Behind a battery door's opening, 327 × 184 mm, a frame must carry the hinge pins, stop the door and hold its latch. Datum: the opening's middle on the skirt's outer face; X right, Y up, depths inward.

- Skirt: 2 thick; the frame joins its back.
- Hinge: 5 mm pins above and below the door, at X −152, depth 11. The door needs 1.5 mm of gap top and bottom.
- Left of the pins a door tab, 137 high, swings inward on a 32 radius.
- The door's right flange ends at X 162, depth 26, and stops there.
- Latch tongue: at X 109.5, depth 29.3, reaches up to Y 85 and needs an edge to hook behind.
- The battery, 280 × 150, passes through, centred on X 3.5, Y 0. It weighs 48 kg and rests on the frame's lower edge as it slides in, until the ramps of its rails lift it.
- Room: X −208, depth 50; above, a plate at Y 96, from depth 6 inward.
- 120 a year.

One channel of 3 mm DC01 does all three jobs. It is laser cut, folded at top and bottom, and welded to the skirt's back by its flanges.

The flanges are 184 mm apart inside, level with the opening, so the door keeps its gap. Outside, the upper one lies at Y 95, 1 mm under the plate. They hold the pins in 4.97 mm holes, reamed in line after folding for a light press fit.

The web starts at depth 26, where the door's right flange lands on it. Its window is 341 × 154 mm. The battery passes with 2 mm above and below. Until its rails lift it, it rests on the lower edge: its whole weight, 471 N at 25.5 mm from the skirt's back, gives 12 N m. Under the opening the skirt is a strip only 35 mm high with nothing firm at its lower edge, so it cannot hold that by bending: the channel's lower limb carries it to both ends as torsion, 6 N m each. The limb's section, 40 mm long round the bend and 3 mm thick, is sheared to 6000 × 3 / (40 × 3³ / 3) = 50 MPa; DC01 may yield at 81 MPa in shear. How the corners pass the twist into the skirt is not worked out: on the first skirt, rest a pack's whole weight on the edge and see that it springs back. The window's upper edge lies at Y 77, so the latch tongue hooks 8 mm behind it.

On the left the window runs to X −189.5. The tab reaches X −184 as it swings, so it passes through with more than 5 mm to spare. That makes the channel lopsided: 40 mm beyond the opening on the left, 4 mm on the right.

CAD program (build123d, mm):

```python
"""Battery jamb."""

import math
from build123d import *

def polar(r, angle):
    return r * math.cos(math.radians(angle)), r * math.sin(math.radians(angle))


SHEET = 2
JAMB_SHEET = 3
SEAM = 0.2
PIN_GRIP = 0.03
DOOR_GAP = 1.5
DOOR_DEPTH = 26
PIVOT_INSET = 10
PIVOT_DEPTH = 11
PIVOT_PIN = 5
JAMB_RIM, JAMB_KEEPER, JAMB_LAP = 18, 12, 4
PIVOT_SEAT = PIVOT_PIN - PIN_GRIP
TIE_LUG = (16, 20)
TIE_SLOT = (6, 3)
TIE_INSET = 45
JAMB_TIE_Y = -28
BATTERY_DOOR = (327, 184)
BATTERY_TAB = (20, 140)
CATCH_AT, CATCH, PORT_AT, PORT_HOLE, RELEASE_AT = (58, 0), (6, 30), (-20, 0), (16, 14), (20, 0)
BUTTON_HOLE = 22.3


def level(z):
    return Plane.XY.offset(z)


def setback(angle, t=SHEET):
    """From a bend's outside corner to where its radius starts."""
    return 2 * t * math.tan(math.radians(angle / 2))


def fold(start, ahead, up, length, angle, t=SHEET):
    """A bend from the outer face at start, away from up. Gives the next flange's outer face, with Y leading away from the bend."""
    at = Plane(start, Vector(ahead).cross(Vector(up)), up)
    with BuildSketch(Plane(start, at.x_dir, at.y_dir)) as section:
        Rectangle(length, t, align=(Align.CENTER, Align.MIN))
    revolve(section.sketch, Axis(at.from_local_coords((0, 0, -2 * t)), -at.x_dir), angle)
    cos, sin = polar(1, angle)
    return Plane(at.from_local_coords((0, 2 * t * sin, 2 * t * (cos - 1))), at.x_dir, at.y_dir * sin + at.z_dir * cos)


def flange(start, ahead, up, length, angle, reach, t=SHEET):
    """A bend and the plain flange after it; reach is measured from the outside corner."""
    face = fold(start, ahead, up, length, angle, t)
    with BuildSketch(face) as sketch:
        Rectangle(length, reach - setback(angle, t), align=(Align.CENTER, Align.MIN))
    extrude(sketch.sketch, -t)
    return face


def holes(face, spots, diameter, depth):
    """Flat-bottomed or through holes."""
    with BuildSketch(face) as sketch:
        with Locations(*spots):
            Circle(diameter / 2)
    extrude(sketch.sketch, -depth, mode=Mode.SUBTRACT)


def block(size, z, radius=0, at=(0, 0), mode=Mode.ADD):
    """A rectangle of size, extruded from z[0] to z[1]."""
    with BuildSketch(level(z[0])) as sketch:
        with Locations(*(at if isinstance(at, list) else [at])):
            RectangleRounded(*size[:2], radius) if radius else Rectangle(*size[:2])
    extrude(sketch.sketch, z[1] - z[0], mode=mode)


def pivot(opening):
    """Where a door's pins stand, from the middle of its opening."""
    return DOOR_GAP + PIVOT_INSET - opening[0] / 2


def pin_holes(opening, half):
    """The outer face of each flange, half above and below the middle, and the pin's spot on it."""
    return [(Plane((0, way * half, 0), (1, 0, 0), (0, way, 0)), (pivot(opening), way * PIVOT_DEPTH)) for way in (-1, 1)]


def jamb_half(opening):
    """Half the outside height of a jamb. Inside it is as high as the opening, so the door keeps its whole gap above and below."""
    return opening[1] / 2 + JAMB_SHEET


opening = BATTERY_DOOR
left = 2 * BATTERY_TAB[0]
right = JAMB_LAP
window_left = -BATTERY_TAB[0] - 6
tie = False

y, back = jamb_half(opening), -DOOR_DEPTH - JAMB_SHEET
x0, x1 = -opening[0] / 2 - left, opening[0] / 2 + right
with BuildPart() as part:
    block((x1 - x0, 2 * y - 4 * JAMB_SHEET), (back, -DOOR_DEPTH), at=((x0 + x1) / 2, 0))
    for way in (1, -1):
        flange(((x0 + x1) / 2, way * (y - 2 * JAMB_SHEET), back), (0, way, 0), (0, 0, -1), x1 - x0, 90, -back - SHEET, JAMB_SHEET)
    if window_left is None:
        block(PORT_HOLE, (back, -DOOR_DEPTH), at=PORT_AT, mode=Mode.SUBTRACT)
        holes(level(-DOOR_DEPTH), [RELEASE_AT], BUTTON_HOLE, JAMB_SHEET)
        holes(level(-DOOR_DEPTH), [CATCH_AT], CATCH[0] + SEAM, JAMB_SHEET)
    else:
        w0, w1 = window_left - opening[0] / 2, opening[0] / 2 - JAMB_KEEPER
        block((w1 - w0, 2 * (y - JAMB_RIM)), (back, -DOOR_DEPTH), 3, ((w0 + w1) / 2, 0), Mode.SUBTRACT)
    if tie:  # not on this jamb: a tongue in the window, to tie a cable to
        x, foot = pivot(opening) + TIE_INSET, JAMB_RIM - y - 3
        block((TIE_LUG[0], JAMB_TIE_Y + 2 - foot), (back, -DOOR_DEPTH), 2, (x, (JAMB_TIE_Y + 2 + foot) / 2))
        block(TIE_SLOT, (back, -DOOR_DEPTH), 1, (x, JAMB_TIE_Y - 5), Mode.SUBTRACT)
    for face, at in pin_holes(opening, y):
        holes(face, [at], PIVOT_SEAT, JAMB_SHEET)

result = part.part
```
